Design the lower half of the body of a 1.1 kg indoor pet robot, 50,000 a year, which carries drives, tail caster and battery cell and must pass over 15 mm door sills. From the floor under the axle, x toward the tail, it meets the upper body at z 24 on a round of 85 mm radius about x 56, with six screws from below that share a 60 N jerk; it holds two 25 mm drive tubes at z 38 (screws at x ±17, y ±48), an 18.6 x 69 mm cell lying across at x −25, z 38, a 28 mm caster on a swivelling 3 mm stem at x 117.5, and two 18 mm square charging contacts at x 103.5, y ±46.5. In front it meets the head's round nose, which reaches 40 mm ahead of x −11 and 64 mm to each side, on an edge that climbs from z 25.5 at the tip to 30 at x −26. Two 76 mm wheels turn on the axle, outside y ±58.5. The lower half also carries two 3 mm lock bolts at z 33.2, on pins at x 55, y ±67.5 and x 92, y ±53.5; a 24 x 15 x 4.5 mm speaker at x 91, y −65; and three 1.2 mm boards: a switch board upright at x −38, a contact board at x 64, y −23.5, z 25.7, and a tail board at x 127.5, z 33.5. Treats drop through it from an opening in the floor above, whose underside is at z 27.5: a sector about x 64, radius 20.5 to 42 mm, 26° to each side of forward.

The floor lies at z 20 and is 2 mm thick, which leaves 5 mm over a sill. The caster would still strike the sill, so a cone round it reaches down to z 8, with a front ramp of 27° that lifts the tail.

The stem turns in a bush 17 mm long with a 3.2 mm bore. The 0.2 mm of play lets it lean only about 0.7°.

PC-ABS, injection moulded, suits a shell with this many bosses. Everything is laid out to draw vertically, without slides. For that the edge climbs to axle height beside the wheels, and the drive tubes lie in half-round saddles, lowered in from above.

Six hollow towers take the screws, at 10 N each in the jerk. The stops at the cell's ends lean on the front two towers. A chute with 1.8 mm walls rises to just under the opening above, so crumbs stay away from the electrics.

CAD program (build123d, mm):

```python
"""Belly pan."""

import math
from build123d import *

SIDES = (-1, 1)
WALL = 2
DRAFT = 0.7
PILOT, BITE, CLEAR, BOSS, HEAD_ROOM = 1.75, 4.6, 2.4, 4.8, 5.0  # for 2.2 mm thread-forming screws
BOARD = 1.2
AXLE_Z, BELLY_Z, SEAM_Z, DECK_Z = 38, 20, 24, 45
FLOOR_Z = BELLY_Z + WALL
ROUND_X, ROUND_R, ROUND_TAPER = 56, 85, 4.1
BELLY_BEVEL = 2.2
WHEELHOUSE_R, WHEELHOUSE_Y, WHEELHOUSE_BLEND = 39.9, 56, 4.5
NOSE_SEAM, NOSE_SEAM_RISE = (-51, 25.5), 0.18
SEAM_STEP = (23, 26)  # the seam climbs to the axle behind each wheel
LIP_H, LIP_IN, LIP_T = 2, WALL + 0.25, 1.3
HEAD_X, BACK_FULLNESS = -11, 2.3
HEAD_ROWS = [  # height, reach in front of HEAD_X, reach behind it, half width, fullness in front (2 is an ellipse)
    (18, 40.2, 29, 64, 2.3), (34, 39.8, 28.6, 63.6, 2.16), (50, 38.8, 28.2, 63.2, 2.02), (66, 36.1, 27.7, 62.7, 2.02),
    (82, 32.8, 27.2, 61.7, 2.07), (98, 29.6, 26.3, 60.1, 2.14), (114, 26.4, 25.3, 58.4, 2.2), (130, 23.2, 24.3, 56.7, 2.25)]
CASE_SCREWS = [(-29, 45, 48, 68), (37.5, 48.5, 36, 55), (110, 30.5, 33, 44)]  # x, y, where tower and boss meet, root of the boss
LABEL = (-7.5, 29, 60, 0.4)
CONTROLS_X, POWER_Y, CARD_Y, POWER_TRAVEL = -40.5, 15.5, -14, 2
PAD_AT = (103.5, 46.5)
PAD_SIZE = 18
PAD_T = 0.4
PAD_CORNER = 6.5
TAB_W = 4
TETHER_AT = (-0.5, -9.3)
TETHER_D = 1.5
CASTER_X = 117.5
CASTER_ROOF_Z = 22
CASTER_BUSH_Z = 39
CASTER_STEM = 3
CONE_X, CONE_AXES, MOUTH_Z, MOUTH_R, CASTER_ROOM_R = 106, (28.5, 24), 8, 16.4, 14.8
WELL_X = 64
WELL_Z = 29.5
WELL_WALL = 2
OUTLET_R, OUTLET_HALF = (20.5, 42), 26
CONTACT_AT = (64, -23.5)
LOCK_Z = 33.2
BOLT_T, BOLT_PINS, BOLT_PIN_D = 3, [(55, 67.5), (92, 53.5)], 3.6
DETENT_POST = (50.5, 55)
DETENT_D = 3
WINDOW_CATCH, WINDOW_POST_X = (116, 41), 121
MOUNT_Y = 30
MOUNT_R = 12.5
MOUNT_SCREW = (17, 48)
MOUNT_EAR = (0.8, 3.5)
CELL_AT, CELL_D, CELL_L = (-25.2, 38), 18.6, 69  # protected 18650, 68.5 to 70 long
FOAM = (12, 12, 5)
FOAM_ROOM = 3.6
SWITCH_BOARD_X, SWITCH_BOARD_Z, SWITCH_BOARD_HALF = -37.5, (24, 46), 30
TAIL_BOARD_AT, TAIL_POST_Y = (127.5, 0, 33.5), 21
CONTACT_BOARD_Z, CONTACT_PEG_X = 25.7, 10
SPEAKER, SPEAKER_R, SPEAKER_ANGLE, SPEAKER_Z = (24, 15, 4.5), 74, 61.5, 26.4


def slope(angle=DRAFT):
    return math.tan(math.radians(angle))


def polar(r, angle, x=0):
    return x + r * math.cos(math.radians(angle)), r * math.sin(math.radians(angle))


def both(points):
    """Each point on the left and on the right."""
    return [(p[0], side * p[1], *p[2:]) for p in points for side in SIDES]


def block(x0, x1, y0, y1, z0, z1):
    return Solid.make_box(abs(x1 - x0), abs(y1 - y0), abs(z1 - z0), Plane((min(x0, x1), min(y0, y1), min(z0, z1))))


def peg(x, y, root, tip, d, draft=DRAFT):
    """A round pin, or the hole that one leaves: d across at its tip and wider at its root."""
    at = Plane((x, y, root), x_dir=(-1, 0, 0), z_dir=(0, 0, tip - root))
    if not draft:
        return Solid.make_cylinder(d / 2, abs(tip - root), at)
    return Solid.make_cone(d / 2 + abs(tip - root) * slope(draft), d / 2, abs(tip - root), at)


def pilot(x, y, mouth, bottom):
    """The hole for a thread-forming screw: straight where the thread bites, drafted beyond."""
    rest = abs(bottom - mouth) - BITE
    if rest < 1:
        return peg(x, y, mouth, bottom, PILOT, 0)
    step = mouth + math.copysign(BITE, bottom - mouth)
    return peg(x, y, mouth, step, PILOT, 0).fuse(peg(x, y, step, bottom, PILOT - 2 * rest * slope(1), 1))


def tapered(face, root, tip, draft=DRAFT):
    """A flat outline, set at the height root and drawn with draft to the height tip."""
    face, way = face if face.normal_at().Z > 0 else -face, (0, 0, abs(tip - root))
    prism = Solid.extrude_taper(face, way, draft) if draft else Solid.extrude(face, way)
    return (prism if prism.center().Z * (tip - root) > 0 else prism.mirror(Plane.XY)).moved(Pos(0, 0, root))


def outline(points):
    return Face(Wire.make_polygon(points))


def rib(x0, x1, y0, y1, root, tip, draft=DRAFT):
    return tapered(outline([(x0, y0), (x1, y0), (x1, y1), (x0, y1)]), root, tip, draft)


def oblong(x, y, length, width, radius=None, turn=0):
    with BuildSketch() as s:
        with Locations((x, y)):
            RectangleRounded(length, width, radius, rotation=turn) if radius else SlotOverall(length, width, rotation=turn)
    return s.sketch.face()


def sector(r0, r1, half, grow=0, turn=180):
    """Part of a ring about the upright axis at WELL_X."""
    back = grow / math.sin(math.radians(half))
    with BuildSketch() as s:
        Circle(r1 + grow)
        Circle(r0 - grow, mode=Mode.SUBTRACT)
        add(outline([(-back, 0), polar(99, -half, -back), (99, 0), polar(99, half, -back)]), mode=Mode.INTERSECT)
    return s.sketch.face().moved(Pos(WELL_X, 0) * Rot(0, 0, turn))


def across(points, half=100):
    """An outline in x and z, drawn through the whole width."""
    return Solid.extrude(outline([(x, -half, z) for x, z in points]), (0, 2 * half, 0))


def rod(start, way, length, d):
    return Solid.make_cylinder(d / 2, length, Plane(start, z_dir=way))


def turned(points, x=0):
    """A profile in radius and height, revolved about an upright axis."""
    return Solid.revolve(outline([(x - r, 0, z) for r, z in points]), 360, Axis((x, 0, 0), (0, 0, 1)))


def round_r(z, inset=0):
    return ROUND_R - inset - (z - SEAM_Z) * slope(ROUND_TAPER)


def round_body(inset=0, z0=10, z1=110):
    return peg(ROUND_X, 0, z0, z1, 2 * round_r(z1, inset), ROUND_TAPER)


def head_wire(ref, inset, height):
    """The head's outline at the height ref, moved in by inset. height is a level, or a function of x."""
    low, high = next((a, b) for a, b in zip(HEAD_ROWS, HEAD_ROWS[1:]) if ref <= b[0])
    front, back, half, fullness = (a + (b - a) * (ref - low[0]) / (high[0] - low[0]) for a, b in zip(low[1:], high[1:]))
    points = []
    for k in range(24):
        c, s = polar(1, 15 * k)
        length, n = (back, BACK_FULLNESS) if c > 0 else (front, fullness)
        reach = (abs(c) ** n + abs(s) ** n) ** (-1 / n)
        x = HEAD_X + (length - inset) * c * reach
        points.append(Vector(x, (half - inset) * s * reach, height(x) if callable(height) else height))
    return Wire([Edge.make_spline(points, periodic=True, parameters=list(range(25)))])


def head_prism(ref, *levels):
    """One outline of the head, ruled through levels of (inset, height)."""
    return Solid.make_loft([head_wire(ref, inset, z) for inset, z in levels], ruled=True)


def nose_seam(x):
    return NOSE_SEAM[1] + NOSE_SEAM_RISE * (x - NOSE_SEAM[0])


def wheelhouse(side, grow=0):
    """The room of one wheel, open downward."""
    r = WHEELHOUSE_R + grow
    with BuildSketch(Plane.XZ.shift_origin((0, 0, AXLE_Z))) as s:
        with BuildLine():
            arc = CenterArc((0, 0), r, DRAFT, 180 - 2 * DRAFT)
            Polyline(arc @ 1, arc @ 1 + (arc % 1) * 40, arc @ 0 - (arc % 0) * 40, arc @ 0)
        make_face()
    wall = Plane((0, side * (WHEELHOUSE_Y - grow), AXLE_Z), z_dir=(0, side, -slope()))
    room = Solid.extrude(s.sketch.face(), (0, side * 112, 0)).split(wall, Keep.TOP)
    return room.fillet(WHEELHOUSE_BLEND + grow, room.faces().sort_by(Axis.Y)[0 if side > 0 else -1].edges().sort_by(Axis.Z)[1:])


def pad_place(side):
    """The rounded corner of each charging pad points to the rim."""
    return Pos(PAD_AT[0], side * PAD_AT[1], BELLY_Z - 0.1) * Rot(0, 0, 0 if side > 0 else -90)


def pad_outline(grow=0):
    with BuildSketch() as s:
        Rectangle(PAD_SIZE + 2 * grow, PAD_SIZE + 2 * grow)
        corners = s.vertices().sort_by_distance((PAD_SIZE, PAD_SIZE))
        fillet(corners[0], PAD_CORNER + grow)
        fillet(corners[1:], 1 + grow)
    return s.sketch.face()


def speaker_place():
    return Pos(*polar(SPEAKER_R, -SPEAKER_ANGLE, ROUND_X), 0) * Rot(0, 0, -90 - SPEAKER_ANGLE)


def caster_cone(inset, z0, z1):
    """The caster's boss. Its front is a ramp of 27 degrees that lifts the tail onto a sill."""
    def ring(z):
        k, ramp = (z - MOUTH_Z) / (BELLY_Z - MOUTH_Z), 0.45 * inset
        a, b = (MOUTH_R + (axis - MOUTH_R) * k - inset for axis in CONE_AXES)
        return Wire.make_ellipse(a - ramp, b, Plane((CASTER_X + (CONE_X - CASTER_X) * k + ramp, 0, z)))
    return Solid.make_loft([ring(z0), ring(z1)], ruled=True)


def caster_room(grow=0):
    return [peg(CASTER_X, 0, 0, CASTER_ROOF_Z + grow, 2 * (CASTER_ROOM_R + grow) - 0.4), peg(CASTER_X, 0, CASTER_ROOF_Z - 1, CASTER_BUSH_Z + 1 - 2 * grow, CASTER_STEM + 0.2 + 2 * grow, 0)]


def counterbores(grow=0):
    return [peg(x, y, BELLY_Z - 1, meet - 2 + grow, HEAD_ROOM - 0.3 + 2 * grow) for x, y, meet, _ in both(CASE_SCREWS)]


def caster_pocket(grow=0):
    return caster_cone(2.3 - grow, MOUTH_Z + 4 - grow, FLOOR_Z + 0.5) & rib(70, CASTER_X + 7 + grow, -30, 30, FLOOR_Z + 1, MOUTH_Z)


def cell_stop(side):
    """A wall at one end of the cell, with a lead-in, a gusset and a web to the screw tower. On the left it leaves room for a foam pad.."""
    (x, z), (tower_x, tower_y, *_), room = CELL_AT, CASE_SCREWS[0], FOAM_ROOM if side < 0 else 0
    face, top = CELL_L / 2 + room, z + (FOAM[1] / 2 + 2 if room else 0.5)
    section = [(face, FLOOR_Z - 1), (face + 9, FLOOR_Z - 1), (face + 2, top), (face + 1.3, top), (face, top - 2.2)]
    wedge = Solid.extrude(outline([(x - 8, side * y, h) for y, h in section]), (16, 0, 0))
    wall, gusset = rib(x - 7, x + 7, side * (face - 0.1), side * (face + 2.3), FLOOR_Z - 1, top), rib(x + 3.5, x + 5.5, side * (face + 1), side * (face + 10), FLOOR_Z - 1, top)
    half = 2.6 if room else 1
    return [wall & wedge, gusset & wedge, rib(tower_x - half, tower_x + half, side * (face + 1.1), side * tower_y, FLOOR_Z - 1, top - 1)]


def pan_room(grow=0):
    """The hollow of the belly pan."""
    inset, floor = LIP_IN + LIP_T - grow, FLOOR_Z - grow
    with BuildPart() as p:
        add(head_prism(SEAM_Z + 3, (inset + 0.8, floor), (inset + 0.1, nose_seam), (inset - 0.3, lambda x: nose_seam(x) + 20)))
        add([peg(ROUND_X, 0, 45, floor, 2 * (ROUND_R - inset - 0.1)), rib(-SEAM_STEP[1] + 2, SEAM_STEP[1] + 1, -58, 58, 45, floor)])
        add([rib(-70, WHEELHOUSE_R + WALL + 0.5 - grow, side * (WHEELHOUSE_Y - WALL - 0.25 + grow), side * 100, BELLY_Z, 70) for side in SIDES], mode=Mode.SUBTRACT)
    return p.part


def ring(bore, outside, width):
    with BuildPart() as p:
        add(turned([(bore / 2, 0), (outside / 2, 0), (outside / 2, width), (bore / 2, width)]))
    return p.part


near, far = SEAM_STEP
with BuildPart() as p:
    add(head_prism(SEAM_Z + 3, (BELLY_BEVEL + 0.5, BELLY_Z), (0, nose_seam)))
    add(turned([(0, BELLY_Z), (ROUND_R - BELLY_BEVEL, BELLY_Z), (ROUND_R - 0.05, SEAM_Z - 1.2), (ROUND_R, SEAM_Z), (0, SEAM_Z)], ROUND_X))
    add(across([(-far, BELLY_Z), (-far, nose_seam(-far)), (-near, AXLE_Z), (near, AXLE_Z), (far, SEAM_Z), (far, BELLY_Z)], WHEELHOUSE_Y + 1))
    add([wheelhouse(side) for side in SIDES], mode=Mode.SUBTRACT)
    # Lips that enter the body shell
    add(head_prism(SEAM_Z + 3, (LIP_IN, lambda x: nose_seam(x) - 0.5), (LIP_IN + 0.15, lambda x: nose_seam(x) + LIP_H)) & block(-60, -30, -51, 51, 0, 50))
    add(round_body(LIP_IN, SEAM_Z - 1, SEAM_Z + LIP_H) & block(WHEELHOUSE_R + 3, 150, -90, 90, 0, 50))
    add(pan_room(), mode=Mode.SUBTRACT)
    # Caster boss
    add(caster_cone(0, MOUTH_Z, BELLY_Z))
    add(caster_pocket(), mode=Mode.SUBTRACT)
    add([peg(CASTER_X, 0, MOUTH_Z + 3, CASTER_ROOF_Z + 2, 2 * MOUTH_R - 0.2), peg(CASTER_X, 0, CASTER_ROOF_Z, CASTER_BUSH_Z, CASTER_STEM + 4)])
    add(caster_room(), mode=Mode.SUBTRACT)
    # Treat chute
    add(tapered(sector(*OUTLET_R, OUTLET_HALF, 2.8), FLOOR_Z - 1, WELL_Z - WELL_WALL - 0.2))
    add(tapered(sector(*OUTLET_R, OUTLET_HALF, 1), BELLY_Z - 1, WELL_Z), mode=Mode.SUBTRACT)
    # Screw towers, and the cell's stops, which lean on the front two
    add([peg(x, y, FLOOR_Z - 1, meet, HEAD_ROOM + 2.7) for x, y, meet, _ in both(CASE_SCREWS)])
    add([wall for side in SIDES for wall in cell_stop(side)])
    add(counterbores() + [peg(x, y, meet - 3, meet + 1, CLEAR, 0) for x, y, meet, _ in both(CASE_SCREWS)], mode=Mode.SUBTRACT)
    # Saddles and bosses for the motor mounts
    x, y = MOUNT_SCREW
    for side in SIDES:
        add([rib(-half, half, side * (at - 1), side * (at + 1), FLOOR_Z - 1, AXLE_Z - 0.5) for half, at in ((MOUNT_R + 2, MOUNT_Y + 2), (x, y))])
        add([peg(way * x, side * y, FLOOR_Z - 1, AXLE_Z + MOUNT_EAR[0], BOSS) for way in SIDES])
        add([pilot(way * x, side * y, AXLE_Z + MOUNT_EAR[0], FLOOR_Z + 2) for way in SIDES], mode=Mode.SUBTRACT)
    add(rod((0, -60, AXLE_Z), (0, 1, 0), 120, 2 * MOUNT_R), mode=Mode.SUBTRACT)
    # Cell cradle
    x, z = CELL_AT
    add([rib(x - 11.4, x + 11.4, y - 1, y + 1, FLOOR_Z - 1, z - 0.5) for y in (-24, 24)])
    add(rod((x, -CELL_L / 2, z + 0.2), (0, 1, 0), CELL_L, CELL_D + 0.4), mode=Mode.SUBTRACT)
    # Guides of the switch board
    for side in SIDES:
        add(rib(SWITCH_BOARD_X - BOARD - 1.9, SWITCH_BOARD_X + 1.9, side * (SWITCH_BOARD_HALF - 2), side * (SWITCH_BOARD_HALF + 2), FLOOR_Z - 1, SWITCH_BOARD_Z[0] + 9))
        add(rib(SWITCH_BOARD_X - BOARD - 0.15, SWITCH_BOARD_X + 0.15, 0, side * (SWITCH_BOARD_HALF + 0.15), SWITCH_BOARD_Z[0] + 10, SWITCH_BOARD_Z[0]), mode=Mode.SUBTRACT)
    # Pins of the lock bolts, pointed to find the shell's keepers, and of the contact board; posts of the tail window and the tail board
    for x, y in both(BOLT_PINS):
        add([peg(x, y, FLOOR_Z - 1, LOCK_Z + 3, BOLT_PIN_D - 0.1), peg(x, y, LOCK_Z + 3, LOCK_Z + 5, 1.3, 28),
             rib(x - 0.8, x + 0.8, y - 3.8, y + 3.8, FLOOR_Z - 1, LOCK_Z - BOLT_T / 2 - 0.1)])
    for x, y in both([DETENT_POST]):
        add([peg(x, y, FLOOR_Z - 1, LOCK_Z + BOLT_T / 2, DETENT_D - 0.05), rib(x - 0.7, x + 0.7, y, y - math.copysign(5, y), FLOOR_Z - 1, LOCK_Z - BOLT_T / 2)])
    for side in SIDES:
        x, y = CONTACT_AT[0] + side * CONTACT_PEG_X, CONTACT_AT[1]
        add([peg(x, y, FLOOR_Z - 1, CONTACT_BOARD_Z, 3.8), peg(x, y, FLOOR_Z, CONTACT_BOARD_Z + 1.5, 1.9, 0)])
        add(peg(WINDOW_POST_X, side * WINDOW_CATCH[1], FLOOR_Z - 1, DECK_Z - WALL - 2, 3.4))
        add(peg(TAIL_BOARD_AT[0], side * TAIL_POST_Y, FLOOR_Z - 1, TAIL_BOARD_AT[2], BOSS))
        add(pilot(TAIL_BOARD_AT[0], side * TAIL_POST_Y, TAIL_BOARD_AT[2], FLOOR_Z), mode=Mode.SUBTRACT)
    # Speaker pocket
    half, deep = SPEAKER[0] / 2, SPEAKER[2]
    for side in SIDES:
        holder = rib(side * (half - 2), side * (half + 1.8), -1.7, deep + 1.5, FLOOR_Z - 1, SPEAKER_Z + 9)
        add((holder - rib(-half - 0.15, half + 0.15, -0.15, deep + 0.15, SPEAKER_Z + 10, SPEAKER_Z)).moved(speaker_place()))
    # Label recess, charging pads, power slider, reset hole, slot for a microSD card
    add(tapered(oblong(LABEL[0], 0, LABEL[1], LABEL[2], 2), BELLY_Z - 1, BELLY_Z + LABEL[3], 0), mode=Mode.SUBTRACT)
    for side in SIDES:
        add(tapered(pad_outline(0.1), -1, PAD_T, 0).moved(pad_place(side)), mode=Mode.SUBTRACT)
        add([block(-TAB_W / 2 - 0.1, TAB_W / 2 + 0.1, way * (PAD_SIZE / 2 - 0.2), way * (PAD_SIZE / 2 + 1.1), -1, 3).moved(pad_place(side)) for way in SIDES], mode=Mode.SUBTRACT)
    add([tapered(oblong(CONTROLS_X, POWER_Y - POWER_TRAVEL / 2, 15, 7, turn=90), BELLY_Z - 1, BELLY_Z + 0.6, 0),
         tapered(oblong(CONTROLS_X, POWER_Y - POWER_TRAVEL / 2, 8.6 + POWER_TRAVEL, 5.2, turn=90), BELLY_Z, FLOOR_Z + 0.5, 0),
         peg(SWITCH_BOARD_X - BOARD - 0.8, 0, BELLY_Z - 1, FLOOR_Z + 0.5, 1.8, 0),
         tapered(oblong(CONTROLS_X, CARD_Y - 0.9, 6.5, 21, 2), BELLY_Z - 1, BELLY_Z + 1, 0),
         peg(CONTROLS_X + TETHER_AT[0], CARD_Y + TETHER_AT[1], BELLY_Z, FLOOR_Z + 0.5, TETHER_D + 0.4, 0),
         tapered(oblong(CONTROLS_X + 0.6, CARD_Y, 3, 13, 0.8), BELLY_Z, FLOOR_Z + 0.5, 0)], mode=Mode.SUBTRACT)

result = p.part
```
